This is the base of a robotic pool cleaner, in chlorinated or salt water, 60,000 a year; it must empty itself when the full machine is lifted with 180 N by its top frame. In mm, with x along the travel and y across from the centre, and z up from the pool floor, it carries two 8 mm roller axles at x ±180, z 57, in 14 mm end journals at y ±196; a motor unit screwed at (±48, ±149), z 78.5; the top frame at (±127, ±120), z 121; and a 70 mm brush along y at z 33.5 on 15 mm journals. Each side has a 15 mm drive coupling at z 158, guide wheels at x ±70, z 142, a gear of 20.3 mm bore at z 92 (left only) and a cover screwed at the guide wheels, y 194, and at x ±134, z 66, y 201, while two lift-out filters draw through 26 × 170 mm inlets centred at (85.5, 25) and (−85.5, −25). Under each floor drain a 52 mm rubber umbrella valve on a 4.8 mm stem stays shut while the pump draws, so that no water passes the filters by, and opens when the machine is lifted out.

So many seats in fixed relation call for one moulding, and ABS is tough and cheap enough for it. The tub draws downward. A slide on each side forms everything that stands out sideways, so the outer side walls need no draft; inside they grow from 2.3 mm at the top to about 4 mm at the floor.

Rollers have to come off for service, so each journal snaps up into an open seat in a 3.4 mm arm. The mouth is 13.2 mm for a 14 mm journal, and a slit beside it lets the outer finger give. A fork holds the axle's middle.

An arched tunnel surrounds the brush with about 2 mm of room and has an 8 mm air hole at each end of its crown. Four hollow pillars carry the motor unit. The lift reaches the tub through four screw bosses, 45 N each. Ribs in the filter bays, one at one end and two at the other, key the filters. Two quartered 44 mm openings in the floor let the water out, and a 5 mm hole in the hub of each takes its valve's stem.

The model, in build123d:

```python
"""Chassis."""

import math
from functools import cache
from build123d import *

WALL, SKIN = 3.0, 2.5  # loaded walls, covers
DRAFT, LEAST_DRAFT = 1.0, 0.6
PLAY = 0.3  # on the diameter of moulded running fits
PILOT = 3.3
BOSS_D = 9.0
HALF_BASE, AXLE_Z = 180.0, 57.0
FLOOD_D = 9.0
WHEEL_FLOOD_R = 15.5
JOURNAL_D = 14.0
MODULE = 3.0
PULLEY_TEETH, IDLER_TEETH, PINION_TEETH = 16, 28, 11
DRIVE_Z = 158.0
GEAR_Y = 162.0
IDLER_Z = DRIVE_Z - MODULE * (PULLEY_TEETH + IDLER_TEETH) / 2
THIRD_Z = IDLER_Z - MODULE * (IDLER_TEETH + PINION_TEETH) / 2
GUIDE_X = 70.0
GUIDE_Z = 142.0
POST_D, POST_Y = 20.0, 194.0
STUB_D = 15.0
BLOCK_X = (72.0, 114.0)  # ends of the foam blocks beside the tub, which trim the flooded robot to 0.4 kg in water; a small rib stands at the inner end of each
FLOOR_Z, RIM_Z, TUB_X, TUB_Y, TUB_TOP = 14.0, 121.0, 119.0, 160.0, 192.0
TUNNEL_X, TUNNEL_Z = 38.0, 70.5
TUNNEL_VENT_D, TUNNEL_VENT_Z = 8.0, TUNNEL_Z - 4.2  # lets the air out of the tunnel's crown at both ends
LEDGE_Z, ARM_Y, ARM_TOP = 26.0, (194.3, 197.7), 90.0
ARM_SCREW, ARM_BOSS_Y = (134.0, 66.0), (184.0, 201.0)
BAY_X, INLET, INLET_Y, THROAT_Z = 85.5, (26.0, 170.0), 25.0, 30.0
DRAIN_Y, DRAIN_D = -112.0, 44.0
BAY_RIB, BAY_RIB_Y, BAY_RIB_Z = 3.8, 134.0, (108.0, 142.0)  # a cartridge's guides: root, edge, and the ramp at the top
BAY_KEYS = {-1: 0.0, 1: 6.0}  # one rib at one end, a pair at the other, so that a cartridge goes in one way only
EAR, MOUNT = (127.0, 120.0), (48.0, 149.0)  # screws of the top frame and of the motor unit
PLATE_Y = 210.0
BOX_Z = (82.5, 201.5)
BOX_LID = 4.0
SIDES = (Plane.XZ, Plane.XZ.rotated((0, 0, 180)))  # left, right: along the travel, up, outward
HALVES = (Location(), Rot(0, 0, 180))


def both(half):
    """A whole outline from its right half."""
    return [*half, *[(-p[0], *p[1:]) for p in half[::-1] if p[0]]]


def rect(u0, u1, v0, v1, r=0):
    return [(u0, v0, r), (u1, v0, r), (u1, v1, r), (u0, v1, r)]


def four(u, v):
    return [(s * u, t * v) for s in (-1, 1) for t in (-1, 1)]


def lean(depth, draft=LEAST_DRAFT):
    return abs(depth) * math.tan(math.radians(draft))


def outline(corners, plane=Plane.XY, inset=0.0):
    """A sketch through corners (u, v) or (u, v, radius), moved inward by inset."""
    points = [Vector(*c[:2]) for c in corners]
    hand = math.copysign(1, sum(a.cross(b).Z for a, b in zip(points, points[1:] + points[:1])))
    bends = []
    for k, point in enumerate(points):
        come, go = (point - points[k - 1]).normalized(), (points[(k + 1) % len(points)] - point).normalized()
        turn = math.atan2(come.cross(go).Z, come.dot(go))
        if abs(turn) < 1e-6:
            continue
        left = Vector(0, 0, 1).cross(come + go).normalized()
        point += left * (hand * inset / math.cos(turn / 2))
        radius = corners[k][2] if len(corners[k]) > 2 else 0
        radius = radius and max(radius - inset * hand * math.copysign(1, turn), 0.3)
        reach = radius * abs(math.tan(turn / 2))
        bends.append((point - come * reach, point + left * math.copysign(radius / math.cos(turn / 2) - radius, turn), point + go * reach))
    edges = []
    for (start, middle, end), after in zip(bends, bends[1:] + bends[:1]):
        if start != end:
            edges.append(Edge.make_three_point_arc(start, middle, end))
        edges.append(Edge.make_line(end, after[0]))
    return plane * Face(Wire(edges))


def prism(corners, plane, start, end, draft=0.0, inset=0.0):
    """A solid that has its outline at start and narrows by the draft toward end."""
    foot = outline(corners, plane.offset(start), inset)
    if not draft:
        return Solid.extrude(foot, plane.z_dir * (end - start))
    return Solid.make_loft([foot.outer_wire(), outline(corners, plane.offset(end), inset + lean(end - start, draft)).outer_wire()], ruled=True)


def pad(corners, plane, start, end, draft=0.0, inset=0.0, mode=Mode.ADD):
    add(prism(corners, plane, start, end, draft, inset), mode=mode)


def pocket(corners, plane, start, end, draft=0.0, inset=0.0):
    pad(corners, plane, start, end, draft, inset, Mode.SUBTRACT)


def cone(d, plane, spot, start, end, draft=0.0):
    foot = Plane(plane.from_local_coords((*spot, start)), plane.x_dir, plane.z_dir * math.copysign(1, end - start))
    depth = abs(end - start)
    return Solid.make_cone(d / 2, d / 2 - lean(depth, draft), depth, foot) if draft else Solid.make_cylinder(d / 2, depth, foot)


def bosses(d, plane, spots, start, end, draft=DRAFT):
    add([cone(d, plane, spot, start, end, draft) for spot in spots])


def holes(d, plane, spots, start, end, draft=0.0):
    add([cone(d, plane, spot, start, end, draft) for spot in spots], mode=Mode.SUBTRACT)


CENTRE = [(0, 0)]
TUB_FOOT_X = TUB_X - lean(RIM_Z - FLOOR_Z, DRAFT)
CLIP = [(TUB_X - 2, RIM_Z), (TUB_X, RIM_Z), (HALF_BASE + 11, AXLE_Z + 8), (HALF_BASE + 11, AXLE_Z - 9, 3), (HALF_BASE + 4.6, AXLE_Z - 9), (HALF_BASE + 4.1, AXLE_Z + 4.1, 4),
        (HALF_BASE - 4.1, AXLE_Z + 4.1, 4), (HALF_BASE - 4.6, AXLE_Z - 9), (TUB_X - 2, AXLE_Z - 20)]
TOWER_Z = BOX_Z[0] - BOX_LID - 14


def tower(s):
    """A hollow pillar under a foot of the motor unit."""
    return rect(TUNNEL_X + 0.4, MOUNT[0] + 7.5, s * (MOUNT[1] - 7.5), s * (TUB_Y - 0.5))


def bay_rib(x, s):
    """Leads a cartridge's channel down to the inlet; its ramp centres the cartridge across the bay."""
    ramp = [(s * BAY_RIB_Y, BAY_RIB_Z[0]), (s * (TUB_Y - WALL), BAY_RIB_Z[1]), (s * BAY_RIB_Y, BAY_RIB_Z[1])]
    rib = prism(rect(x - BAY_RIB / 2, x + BAY_RIB / 2, s * BAY_RIB_Y, s * (TUB_Y - 0.5)), Plane.XY, FLOOR_Z + 2, BAY_RIB_Z[1], LEAST_DRAFT)
    return rib - prism(ramp, Plane.YZ, x - BAY_RIB, x + BAY_RIB)


@cache
def chassis_side():
    """What stands out from the tub's left wall."""
    side, wall = SIDES[0], TUB_Y - 1
    with BuildPart() as arm:
        seat = JOURNAL_D / 2 + 0.1
        pad([(TUB_X - 3, LEDGE_Z), (150, LEDGE_Z, 10), (HALF_BASE - 14, AXLE_Z - 14, 3), (HALF_BASE + 14, AXLE_Z - 14), (HALF_BASE + 30, AXLE_Z - 20, 5),
            (HALF_BASE + 36, ARM_TOP, 30), (TUB_X - 3, ARM_TOP)], side, *ARM_Y)
        pocket([(-ARM_Y[0], ARM_SCREW[1]), (-ARM_Y[0] - lean(50), ARM_SCREW[1] + 50), (-TUB_Y, ARM_SCREW[1]), (-ARM_Y[0] - lean(50), ARM_SCREW[1] - 50)], Plane.YZ, 100, 220)
        holes(2 * seat, side, [(HALF_BASE, AXLE_Z)], TUB_Y, PLATE_Y)
        holes(FLOOD_D - 2, side, [(HALF_BASE, AXLE_Z + WHEEL_FLOOD_R + 2)], TUB_Y, PLATE_Y)  # lets the air out of the roller
        pocket([(HALF_BASE + u, AXLE_Z + v) for u, v in both([(0, 0), (seat - 0.5, 0), (seat - 0.5, -5), (seat + 2, -15), (0, -15)])], side, TUB_Y, PLATE_Y)
        pocket(rect(HALF_BASE + 11, HALF_BASE + 13, AXLE_Z - 20, AXLE_Z + 14, 0.9), side, TUB_Y, PLATE_Y)  # frees the seat's outer finger
        pad([(24, LEDGE_Z), (TUB_X - 1.5, LEDGE_Z), (TUB_X - 0.8, ARM_SCREW[1]), (TUB_X - 1.2, ARM_TOP), (TUB_X - 4.5, ARM_TOP), (TUB_X - 4.5, LEDGE_Z + 3.4, 1.5),
            (24, LEDGE_Z + 3.4)], side, wall, ARM_Y[1], LEAST_DRAFT)
        for z in (ARM_SCREW[1] - 6, ARM_TOP - 3):
            pad(rect(TUB_X - 22, TUB_X - 3, z, z + 2.4), side, wall, TUB_Y + 26, LEAST_DRAFT)
        pad(rect(BLOCK_X[0] - 2.4, BLOCK_X[0] - 0.2, LEDGE_Z + 10, LEDGE_Z + 28), side, wall, TUB_Y + 8, DRAFT)
        bosses(BOSS_D, side, [ARM_SCREW], ARM_BOSS_Y[0], ARM_BOSS_Y[1], 0)
        holes(PILOT, side, [ARM_SCREW], ARM_BOSS_Y[1], ARM_BOSS_Y[0] + 2)
        guide = Plane(side.location * Pos(GUIDE_X, GUIDE_Z))
        bosses(BOSS_D, guide, CENTRE, POST_Y, wall, -LEAST_DRAFT)
        for u, v in ((14, 1.2), (1.2, 14)):  # four prongs for the hub
            pad(rect(-u, u, -v, v), guide, wall, TUB_Y + 7, DRAFT)
        holes(PILOT + 0.15, guide, CENTRE, POST_Y, TUB_Y, LEAST_DRAFT)
        mirror(about=Plane.YZ)
        bosses(POST_D, side, [(0, IDLER_Z)], wall, POST_Y, LEAST_DRAFT)
        bosses(POST_D + 5, side, [(0, IDLER_Z)], wall, GEAR_Y - 0.3)
        holes(POST_D - 5, side, [(0, IDLER_Z)], POST_Y, TUB_Y, LEAST_DRAFT)
        pocket(rect(-1.2, 1.2, IDLER_Z - POST_D, IDLER_Z + POST_D), side, POST_Y, POST_Y - 12, DRAFT)
        bosses(STUB_D + 6, side, [(0, THIRD_Z)], wall, GEAR_Y - 0.8)
    return arm.part


with BuildPart() as chassis:
    for side in SIDES:
        pad(both([(0, FLOOR_Z), (TUB_FOOT_X, FLOOR_Z, 6), (TUB_X, RIM_Z), (113, RIM_Z), (105, 176, 10), (60, 176), (30, TUB_TOP, 10), (0, TUB_TOP)]), side,
            TUB_Y - 5, TUB_Y)
    pocket(both([(0, FLOOR_Z), (TUB_Y - 2.3 - lean(TUB_TOP - FLOOR_Z), FLOOR_Z), (TUB_Y - 2.3, TUB_TOP), (0, TUB_TOP)]), Plane.YZ, -TUB_X - 1, TUB_X + 1)
    tunnel = both([(0, 0), (TUNNEL_X + 0.4, 0), (TUNNEL_X - 1.5, TUNNEL_Z, 34), (0, TUNNEL_Z)])
    with BuildPart():
        pad(both([(0, FLOOR_Z), (TUB_FOOT_X, FLOOR_Z, 6), (TUB_X, RIM_Z), (TUB_X - WALL, RIM_Z), (TUB_FOOT_X - WALL, FLOOR_Z + WALL, 3), (0, FLOOR_Z + WALL)]),
            Plane.XZ, -TUB_Y, TUB_Y)
        pad(tunnel, Plane.XZ, 2 - TUB_Y, TUB_Y - 2, inset=-WALL)
        split(bisect_by=Plane.XY.offset(FLOOR_Z))
    with BuildPart(mode=Mode.SUBTRACT):
        pad(tunnel, Plane.XZ, -TUB_Y, TUB_Y)
        pad(rect(-50, 50, SKIN - TUB_Y, TUB_Y - SKIN), Plane.XY, FLOOR_Z - 1, TUNNEL_Z + 1, LEAST_DRAFT, mode=Mode.INTERSECT)
    for half in HALVES:
        floor, end = Plane(half), Plane(half * Plane.XZ.location)
        inlet = rect(BAY_X - INLET[0] / 2, BAY_X + INLET[0] / 2, INLET_Y - INLET[1] / 2, INLET_Y + INLET[1] / 2, 3)
        pad(inlet, floor, THROAT_Z, FLOOR_Z + 1, -DRAFT, inset=-SKIN)
        pocket(inlet, floor, THROAT_Z, FLOOR_Z, -DRAFT)
        drain = (BAY_X, DRAIN_Y)
        with BuildPart(mode=Mode.SUBTRACT):
            bosses(DRAIN_D, floor, [drain], FLOOR_Z, FLOOR_Z + WALL, 0)
            pocket(rect(BAY_X - 2, BAY_X + 2, DRAIN_Y - DRAIN_D, DRAIN_Y + DRAIN_D), floor, FLOOR_Z, FLOOR_Z + WALL)
            pocket(rect(BAY_X - DRAIN_D, BAY_X + DRAIN_D, DRAIN_Y - 2, DRAIN_Y + 2), floor, FLOOR_Z, FLOOR_Z + WALL)
            holes(12, floor, [drain], FLOOR_Z, FLOOR_Z + WALL)
        holes(5, floor, [drain], FLOOR_Z, FLOOR_Z + WALL)
        with BuildPart():  # the clip between the roller halves
            pad(CLIP, end, -2, 2)
            pad(rect(100, 200, -2, 2), floor, RIM_Z, AXLE_Z - 21, LEAST_DRAFT, mode=Mode.INTERSECT)
        for s in (-1, 1):
            pad(rect(TUB_X - 2, EAR[0] - 3, s * EAR[1] - 1.2, s * EAR[1] + 1.2), floor, RIM_Z, RIM_Z - 17, DRAFT)
            pad(tower(s), floor, FLOOR_Z, TOWER_Z, DRAFT)
            pocket(tower(s), floor, FLOOR_Z, TOWER_Z - WALL, DRAFT, WALL)
            add([half * bay_rib(BAY_X + x, s) for x in sorted({-BAY_KEYS[s], BAY_KEYS[s]})])
    bosses(BOSS_D, Plane.XY, four(*EAR), RIM_Z, RIM_Z - 17)
    holes(PILOT, Plane.XY, four(*EAR), RIM_Z, RIM_Z - 15)
    seat = BOX_Z[0] - BOX_LID
    bosses(BOSS_D, Plane.XY, four(*MOUNT), seat, TOWER_Z - 1, -DRAFT)
    holes(PILOT, Plane.XY, four(*MOUNT), seat, TOWER_Z)
    add([half * chassis_side() for half in HALVES])
    for side in SIDES:
        holes(18, side, [(0, DRIVE_Z)], TUB_Y - 5, TUB_Y + 2)
        holes(STUB_D + PLAY, side, [(0, THIRD_Z)], TUB_Y - 5, TUB_Y + 2)
        holes(TUNNEL_VENT_D, side, [(0, TUNNEL_VENT_Z)], TUB_Y - 5, TUB_Y + 2)

result = chassis.part
```
